A drone's motor pylon is also its landing leg. This part is its outboard half and latches to the wing.

Datum: x forward from the ground, y outboard from the joint plane, z from the wing's chord plane, in mm.

- The inboard half closes at y 0, for good.
- Wing surface curved: z 4.7 at x 123, 10.7 at x 210, 8.4 at x 243; the saddle's seat is 0.4 below it; socket slot 29.3 long at x 162.5, y 0.75 to 6.65; 5 mm dowel hole at x 226, y 0.
- A sprung bolt, 8 wide, reaches in to y 3.3 at z 0 and retracts 5. Its tip is 2.6 thick for 2 mm, then widens to 4 at 15° on each face.
- Power plug, 12 x 5.2 x 9, at x 213.5, from z 9 up; it must float. Its waist, 0.8 deep at each end, is at z 14.6 to 16.6.
- Motor carrier, 32.5 round, at x 215, z 143, leaning 5.5° outboard and 8.4° toward the wing.
- Rubber foot at z 148, on a neck 6 wide and 8 high; one 2.2 mm screw at x 20.
- Blade tips pass x 227, z 26, and flex 5 aft.
- Foot load: 29 N forward, 15 N sideways.
- Outdoors; 4,000 a year.

The sideways foot load bends the leg most just behind the strut. For the closed pylon, 15 N x 135 mm over about 390 mm³ gives 5 MPa. A 1.2 mm wall in PA6-GF30 is ample, and injection moulding forms shell and latch in one piece.

The tongue fills the wing's slot. Its sloping end pushes the bolt back, and the bolt then drops 3.2 mm into a window. Half a dowel under the front of the saddle stops the pylon from turning. Five thin ribs stiffen the saddle.

Along the joint a lip, 1 mm thick and 1.3 mm deep, laps inside the other half. Its 0.2 mm of interference melts in ultrasonic welding. Two holes take the other half's locating pegs.

Two cheeks hold the plug by its waist with 0.25 mm of float. The strut's nose slopes back where the blade tips pass. The pod is cut off square to the leaning motor, and a boss near the foot takes the screw.

The model, in build123d:

```python
"""Pylon A outer. Port means +y, outboard. Hand 1 is pylon A, hand -1 is pylon B, no mirror image: its plug is at x 186.5 and its latch on the inboard half."""

import math
from functools import cache
from itertools import accumulate
from build123d import *

DRAFT = 0.7
ROOT_R = 0.4
PLAY = 0.15
BOND = 0.1
PILOT_D = 1.8
CLEAR_D = 2.5
BOSS_D = 4.6
WELL_D = 4.7
TUBE_D = 7
PEG_D = 2
LEAD_X = 303
SWEEP = 11.1
TRAIL_X = 98
TRAIL_SWEEP = 0.8
THICK = 0.13  # a symmetric section
TRAIL_EDGE = 2  # blunt enough for the foam to fill
SPAR_X = 200
PLUG_X = {1: SPAR_X + 13.5, -1: SPAR_X - 13.5}  # the two hands plug in on opposite sides of the spar, so they can't be swapped
PLUG_W = 12
PLUG_T = 5.2
PLUG_Z = 9
MALE_L = 9
WAIST_Z = 5.6
WAIST_H = 2
WAIST_DEEP = 0.8
PLUG_FLOAT = 0.25
TONGUE_X, TONGUE_L, TONGUE_Y, TONGUE_T, TONGUE_Z, TONGUE_LAND = 162.5, 29, 0.9, 5.6, -7.1, 1.4
WINDOW_Z, TONGUE_WALL, SILL_T, SILL_BEVEL = 6, 2, 0.8, 0.3
SPIKE_X, SPIKE_D, SPIKE_Z = 226, 5, 1.5  # the dowel under the saddle's front
BOLT_W = 8
PYLON_BOLT = (3.3, 38.4, 9.5)
TIP_L = 2
TIP_T = 2.6
WEDGE = 15
PYLON_Y, PYLON_WALL = 218, 1.2
SADDLE_X, SADDLE_L, SADDLE_W, SADDLE_R, SADDLE_RIM, SADDLE_SINK = 183, 120, 56, 25, 1.8, 0.4
STRUT = [(-2, 128, 238, 23, 3.4, 0), (9.5, 129, 237, 22, 3.4, 1), (13, 134, 233, 19, 3.2, 1), (17, 145, 227, 13, 2.7, 0.8),
         (23, 153, 220, 9, 2.3, 0.4), (32, 156, 216, 7.6, 2.1, 0), (70, 156, 214, 7.3, 2.1, 0), (108, 155, 210, 7, 2.1, 0),
         (119, 152, 209, 7, 2.1, 0), (127, 144, 208, 7, 2.1, 0), (133, 131, 207, 6.5, 2.1, 0), (140, 124, 205, 6, 2.1, 0)]
LEG = [(1.5, 8, 139, 157, 2.6), (80, 8, 134, 159, 2.6), (140, 8.2, 130, 160, 2.6), (154, 9, 129, 160.5, 2.6), (164, 12.5, 127.5, 160.5, 2.4),
       (174, 16.5, 126, 160.5, 2.1), (190, 17.5, 125.5, 160.5, 2), (222, 17.5, 125.5, 160.5, 2)]
FOOT_Z = 148
FOOT = (1.5, 11, 13)
FOOT_NECK = (6, 8)
FOOT_SCREW_X = 20
LIP_T, LIP_H, WELD = 0.8, 1.3, 0.2  # WELD: the interference, which melts
POD_GRIP, FOOT_GRIP, PYLON_PILOT = 1.8, 3.3, 6.8
PEGS = ((168, 45), (100, 146))  # they enter before the lip, and locate the shells under the horn
SADDLE_RIBS, SADDLE_RIB_Z = (150, 159, 167, 175, SPIKE_X), 30
SEAT_X, SEAT_Z, CANT = 215, 143, 10
SEAT_D = 32.5
SEAT_T = 2.5
SKIRT_X = 198
POD_SCREW_X = 204
POD_SCREW_DZ = 8
SEAT_FLAT = 11
CUT = Mode.SUBTRACT
FOOTED = (Align.CENTER, Align.CENTER, Align.MIN)


def tan(degrees):
    return math.tan(math.radians(degrees))


def side_plane(y):
    """A sketch plane across the span, drawn in x and z; a negative amount extrudes to port."""
    return Plane.XZ.offset(-y)


def area(x0, x1, y0, y1, radius=0.0, mode=Mode.ADD):
    """A rectangle between its edges, in the open sketch."""
    with Locations(((x0 + x1) / 2, (y0 + y1) / 2)):
        if radius:
            RectangleRounded(abs(x1 - x0), abs(y1 - y0), radius, mode=mode)
        else:
            Rectangle(abs(x1 - x0), abs(y1 - y0), mode=mode)


def faired(rows, count):
    """Rows at even steps, on smooth curves along the given ones that never overshoot them."""
    steps = [math.hypot(b[0] - a[0], max(abs(v - u) for u, v in zip(a[1:4], b[1:4]))) for a, b in zip(rows, rows[1:])]
    rates = [[(v - u) / h for u, v in zip(a, b)] for a, b, h in zip(rows, rows[1:], steps)]
    slopes = [rates[0], *([2 * p * q / (p + q) if p * q > 0 else 0 for p, q in zip(a, b)] for a, b in zip(rates, rates[1:])), rates[-1]]
    starts, out = [0, *accumulate(steps)], []
    for i in range(count):
        s = starts[-1] * i / (count - 1)
        k = max(j for j in range(len(steps)) if starts[j] <= s)
        t, h = (s - starts[k]) / steps[k], steps[k]
        out.append([(1 + 2 * t) * (1 - t) ** 2 * a + t * (1 - t) ** 2 * h * p + t * t * (3 - 2 * t) * b + t * t * (t - 1) * h * q
                    for a, b, p, q in zip(rows[k], rows[k + 1], slopes[k], slopes[k + 1])])
    for _ in range(3):
        out[1:-1] = [[(u + 2 * v + w) / 4 for u, v, w in zip(*three)] for three in zip(out, out[1:], out[2:])]
    return out


def inset(rows, wall, columns):
    """The rows of the room inside a wall; columns says which sizes grow (+1) and which shrink (-1)."""
    out = [list(row) for row in rows]
    for k, row in enumerate(out):
        a, b = rows[max(k - 2, 0)], rows[min(k + 2, len(rows) - 1)]
        for i, way in columns.items():
            row[i] += way * wall * min(math.hypot(1, (b[i] - a[i]) / (b[0] - a[0])), 2.5)
    return out


def loop(points, side=1):
    """A smooth closed outline through the points of an oval. It starts away from the side that is kept, so that this side is one face."""
    start = len(points) // (2 if side > 0 else 10)
    return Wire([Edge.make_spline([Vector(p) for p in points[start:] + points[:start]], periodic=True, parameters=list(range(len(points) + 1)))])


def between_curves(one, other):
    """The outline between two smooth curves that run the same way."""
    curves = [Edge.make_spline([Vector(p) for p in points], parameters=list(range(len(points)))) for points in (one, other[::-1])]
    return Wire([curves[0], Edge.make_line(one[-1], other[-1]), curves[1], Edge.make_line(other[0], one[0])])


def oval(fullness, count=28):
    """Points round a unit superellipse, from its +v side."""
    turns = [2 * math.pi * k / count for k in range(count)]
    radii = [(abs(math.sin(t)) ** fullness + abs(math.cos(t)) ** fullness) ** (1 / fullness) for t in turns]
    return [(math.sin(t) / r, math.cos(t) / r) for t, r in zip(turns, radii)]


def half_thickness(along, thickness, edge=TRAIL_EDGE):
    """A four-digit NACA section with a blunt trailing edge; along runs from 0 at the leading edge to 1."""
    shape = 5 * (0.2969 * math.sqrt(along) - 0.126 * along - 0.3516 * along ** 2 + 0.2843 * along ** 3 - 0.1036 * along ** 4)
    return shape * (thickness - 0.3 * edge) + along * edge / 2


def wing_row(y):
    lead, trail = LEAD_X - y * tan(SWEEP), TRAIL_X - y * tan(TRAIL_SWEEP)
    return lead, trail, THICK * (lead - trail)


def wing_top(x, y):
    lead, trail, thickness = wing_row(y)
    return half_thickness((lead - x) / (lead - trail), thickness)


def below_seat(above=0.0, draft=0.0):
    """All that lies under a saddle's seat, which follows the wing's curve; raised by above, and rising to port by draft."""
    with BuildPart() as room:
        with BuildSketch(side_plane(-40)):
            with BuildLine():
                xs = [SADDLE_X + (SADDLE_L / 2 + 6) * k / 5 for k in range(-5, 6)]
                curve = Spline(*[(x, seat_z(x) + above - 40 * tan(draft)) for x in xs])
                Polyline(curve @ 1, (xs[-1], -20), (xs[0], -20), curve @ 0)
            make_face()
        extrude(amount=80 * math.hypot(1, tan(draft)), dir=(0, 1, tan(draft)))
    return room.part


def seat_z(x):
    return wing_top(x, PYLON_Y) - SADDLE_SINK


@cache
def strut(wall=0.0):
    """The streamlined strut, which flares into its saddle below and into its leg above."""
    sections = []
    for z, x0, x1, half, fullness, follow in inset(faired(STRUT, 56), wall, {1: 1, 2: -1, 3: -1}):
        places = [((x0 + x1 + u * (x1 - x0)) / 2, v * half) for u, v in oval(fullness)]
        sections.append(loop([(x, y, z + follow * (seat_z(x) - seat_z(SADDLE_X))) for x, y in places]))
    return Solid.make_loft(sections)


@cache
def leg(wall=0.0):
    """The motor pod and the leg that runs aft from it."""
    rows = inset(faired([(LEG[0][0] + wall, *LEG[0][1:]), *LEG[1:-1], (LEG[-1][0] + wall, *LEG[-1][1:])], 48), wall, {1: -1, 2: 1, 3: -1})
    return Solid.make_loft([loop([(x, v * half, (z0 + z1 + u * (z1 - z0)) / 2) for u, v in oval(fullness)]) for x, half, z0, z1, fullness in rows])


@cache
def pylon_room(wall, floor):
    """The inside of a pylon, rounded where the strut's flare meets the saddle and where the leg ends."""
    radius = PYLON_WALL / 2 + PYLON_WALL - wall
    with BuildPart() as in_leg:
        add(leg(wall))
        fillet(in_leg.faces().sort_by(Axis.X)[0].edges(), radius)
    with BuildPart() as room:
        add(strut(wall))
        add(below_seat(floor, DRAFT), mode=CUT)
        fillet(room.edges(Select.NEW), radius)
        add(in_leg.part)
    return room.part


@cache
def inside_lip(floor=PYLON_WALL + LIP_T):
    """A drafted prism across the span: all that lies inside the seam's lip, which stops short of the foot pad and the motor seat."""
    struts, legs = [], []
    for y in (-5, 30):
        wall = PYLON_WALL + LIP_T + y * tan(DRAFT)
        rows = inset(faired(STRUT, 56), wall, {1: 1, 2: -1})
        struts.append(between_curves(*([(row[k], y, row[0] + row[5] * (seat_z(row[k]) - seat_z(SADDLE_X))) for row in rows] for k in (1, 2))))
        rows = inset(faired(LEG, 48), wall, {2: 1, 3: -1})
        legs.append(between_curves(*([(row[0], y, row[k]) for row in rows] for k in (2, 3))))
    with BuildPart() as prism:
        add(Solid.make_loft(struts, ruled=True))
        add(below_seat(floor, DRAFT), mode=CUT)
        add(Solid.make_loft(legs, ruled=True))
        with BuildSketch(side_plane(-5)):
            area(0, FOOT_SCREW_X / 4, LEG[0][2] - 2, LEG[0][3] + 2)
            area(SKIRT_X - 2, SEAT_X + 12, LEG[-1][2], LEG[-1][3] + 2)
        extrude(amount=-35)
    return prism.part


def motor_plane(hand):
    """A motor's seat, its x axis outboard. It leans square to its arm from the centre line, so that side thrust adds to reaction torque."""
    axis = (Vector(1, 0, 0) + Vector(0, hand * SEAT_Z, -PYLON_Y).normalized() * tan(CANT)).normalized()
    return Plane((SEAT_X, 0, SEAT_Z), Vector(0, hand, 0) - axis * axis.Y * hand, axis)


def handed(shape, hand):
    """The piece as drawn, or its mirror image."""
    with BuildPart() as piece:
        add(shape)
        if hand < 0:
            mirror(about=Plane.XZ, mode=Mode.REPLACE)
    return piece.part


@cache
def pylon_body():
    """A pylon's outer body, with the saddle's rim drafted for its port half."""
    with BuildPart() as body:
        with BuildSketch():
            with Locations((SADDLE_X, 0)):
                RectangleRounded(SADDLE_L, SADDLE_W, SADDLE_R)
        extrude(amount=20)
        add(below_seat(SADDLE_RIM, -DRAFT), mode=Mode.INTERSECT)
        add(strut())
        add(below_seat(0, DRAFT), mode=CUT)
        add(leg())
    return body.part


def pod_screws():
    return [(POD_SCREW_X, SEAT_Z + way * POD_SCREW_DZ) for way in (1, -1)]


def pylon_screws(outer):
    """In a port half: each screw's place, the y of the face on which its boss ends, and the wall under its head."""
    return [*((x, z, SEAT_FLAT, POD_GRIP) for x, z in pod_screws() if not outer), (FOOT_SCREW_X, FOOT_Z, 0, FOOT_GRIP)]


def pylon_wells():
    """The inner shell's three screw wells, moulded from the outside."""
    with BuildPart() as room:
        for x, z, y, grip in pylon_screws(False):
            with BuildSketch(side_plane(y + grip)):
                with Locations((x, z)):
                    Circle(WELL_D / 2 - 0.1)
            extrude(amount=-30, taper=-0.5)
            with BuildSketch(side_plane(y)):
                with Locations((x, z)):
                    Circle(CLEAR_D / 2)
            extrude(amount=-grip)
    return room.part


def pylon_notches(hand):
    """Half seats for the phase plug and for the foot pad's neck."""
    with BuildPart() as room:
        with BuildSketch(side_plane(-LIP_H - 1)):
            half, waist = PLUG_W / 2 + PLUG_FLOAT, PLUG_Z + WAIST_Z
            area(PLUG_X[hand] - half, PLUG_X[hand] + half, PLUG_Z - 2, PLUG_Z + MALE_L + PLUG_FLOAT)
            for way in (1, -1):
                area(PLUG_X[hand] + way * (half - WAIST_DEEP), PLUG_X[hand] + way * half, waist + BOND, waist + WAIST_H - BOND, mode=CUT)
        extrude(amount=-LIP_H - 1 - PLUG_T / 2 - PLUG_FLOAT)
        with BuildSketch(side_plane(-1)):
            area(-1, FOOT[0] + PYLON_WALL + 0.5, FOOT_Z - FOOT_NECK[1] / 2, FOOT_Z + FOOT_NECK[1] / 2)
        extrude(amount=-1 - FOOT_NECK[0] / 2)
    return room.part


def seam_band(y0, y1):
    """What lies outside the lip's inner face, between two planes along the seam."""
    with BuildPart() as band:
        with BuildSketch(side_plane(y0)):
            area(-10, 260, -10, 180)
        extrude(amount=y0 - y1)
        add(inside_lip(), mode=CUT)
    return band.part


def pylon_ribs(hand, outer):
    """The saddle's ribs, the plug's cheeks and the posts of pegs and screws"""
    with BuildPart() as ribs:
        with BuildSketch(side_plane(0)):
            with Locations(*PEGS):
                Circle(PEG_D / 2 + 1)
            for x in SADDLE_RIBS:
                area(x - 0.5, x + 0.5, 0, SADDLE_RIB_Z)
            for way in (1, -1):
                area(PLUG_X[hand] + way * (PLUG_W / 2 - 0.7), PLUG_X[hand] + way * (PLUG_W / 2 + 1.2), 0, PLUG_Z + WAIST_Z + WAIST_H + 1)
            with Locations((FOOT_SCREW_X, FOOT_Z)):
                Circle((BOSS_D if outer else TUBE_D) / 2)
        extrude(amount=-26, taper=-0.5)
        if not outer:
            with BuildSketch(side_plane(SEAT_FLAT)):
                with Locations(*pod_screws()):
                    Circle(TUBE_D / 2)
            extrude(amount=-26, taper=-0.5)
    return ribs.part


def seat_rails():
    """In the inner shell, through its two screw bosses: the seat's flat is clamped on them, and its disc stops on their ends"""
    with BuildPart() as rails:
        with BuildSketch(side_plane(SEAT_FLAT)):
            for _, z in pod_screws():
                area(SKIRT_X - 1, SEAT_X + 5, z - PYLON_WALL / 2, z + PYLON_WALL / 2)
        extrude(amount=-10, taper=-DRAFT)
        split(bisect_by=motor_plane(-1).offset(-SEAT_T), keep=Keep.BOTTOM)
    return rails.part


@cache
def spike():
    """The port half of the dowel under the saddle's front, with its lead-in"""
    with BuildPart() as dowel:
        with Locations((SPIKE_X, 0, SPIKE_Z)):
            Cylinder(SPIKE_D / 2 - BOND, seat_z(SPIKE_X) + PYLON_WALL / 2 - SPIKE_Z, align=FOOTED)
        chamfer(dowel.edges().sort_by(Axis.Z)[0], 1)
        split(bisect_by=side_plane(0), keep=Keep.BOTTOM)
    return dowel.part


def tongue():
    """The bolt rides up its ramp and drops into its window, over the sill; the wedge bears on the sill's bevel"""
    face, window = TONGUE_Y + TONGUE_T, BOLT_W / 2 + 2 * PLAY
    edge = -TIP_T / 2 - (face - PYLON_BOLT[0] - TIP_L) * tan(WEDGE)
    sill = edge + SILL_BEVEL * tan(WEDGE)
    with BuildPart() as plate:
        with BuildSketch(side_plane(TONGUE_Y)) as outline:
            area(TONGUE_X - TONGUE_L / 2, TONGUE_X + TONGUE_L / 2, TONGUE_Z, 12)
            chamfer(outline.vertices().group_by(Axis.Y)[0], 6)
        extrude(amount=-TONGUE_T, taper=DRAFT)
        add(below_seat(PYLON_WALL / 2, DRAFT), mode=Mode.INTERSECT)
        with BuildSketch(Plane.YZ.offset(TONGUE_X)):
            Polygon((0, sill), (face - SILL_BEVEL, sill), (face, edge), (face, WINDOW_Z + 0.1), (0, WINDOW_Z), align=None)
        extrude(amount=window, both=True, mode=CUT)
        with BuildSketch(Plane.YZ.offset(TONGUE_X)):
            Polygon((TONGUE_Y + TONGUE_LAND, TONGUE_Z), (face, TONGUE_Z), (face, edge - SILL_T), align=None)
        extrude(amount=TONGUE_L, both=True, mode=CUT)
        with BuildSketch(side_plane(face)):  # cored on both sides of the window
            for way in (1, -1):
                area(TONGUE_X + way * (window + TONGUE_WALL), TONGUE_X + way * (TONGUE_L / 2 - TONGUE_WALL), sill + 0.5, WINDOW_Z - 0.5, 1)
        extrude(amount=TONGUE_T - TONGUE_WALL, taper=DRAFT, mode=CUT)
    return plate.part


hand = 1
outer = True

port, lip_way = (hand > 0) == outer, LIP_H + 2 * PLAY
ribs = pylon_ribs(hand, outer)
with BuildPart() as room:  # less its bosses and ribs
    add(pylon_room(PYLON_WALL, PYLON_WALL + LIP_T * port))
    split(bisect_by=side_plane(0), keep=Keep.BOTTOM)
    add(ribs if port else ribs - seam_band(-1, lip_way), mode=CUT)  # the lip passes under the other shell's ribs
    fillet(room.edges(Select.NEW).filter_by(lambda edge: edge.center().Y > lip_way + PLAY), ROOT_R)
    if not outer:
        add(seat_rails(), mode=CUT)
    if port:
        add(inside_lip(floor=0), mode=Mode.INTERSECT)
        creases = room.edges(Select.NEW).filter_by(lambda edge: edge.length > SEAT_D and edge.center().Y > PLAY)
        fillet(creases.sort_by(Axis.Z)[-2:] + creases.sort_by(Axis.X)[-1:], PYLON_WALL / 2)  # along the leg and the strut's nose
    with BuildSketch(Plane.YZ.offset(-10)):
        area(-40, 0, -10, 180)
    extrude(amount=270)
with BuildPart() as shell:
    add(pylon_body())
    add(room.part, mode=CUT)
    if port:
        add(seam_band(-LIP_H, 0) & pylon_room(PYLON_WALL - WELD, PYLON_WALL - WELD))
    add(spike())
    with BuildSketch(motor_plane(1 if outer else -1)):  # the pod's mouth
        Rectangle(2 * SEAT_D, 2 * SEAT_D)
    extrude(amount=20, mode=CUT)
    add(pylon_notches(hand), mode=CUT)
    with BuildSketch(side_plane(0)):
        with Locations(*PEGS):
            Circle(PEG_D / 2 + BOND * outer)
    extrude(amount=-4 if outer else 2.5, mode=CUT if outer else Mode.ADD)
    if outer:
        for x, z, y, _ in pylon_screws(outer):
            with BuildSketch(side_plane(y)):
                with Locations((x, z)):
                    Circle(PILOT_D / 2)
            extrude(amount=-PYLON_PILOT, taper=0.55, mode=CUT)
    else:
        add(pylon_wells(), mode=CUT)
    if port:
        add(tongue())

result = handed(shell.part, 1 if port else -1)
```
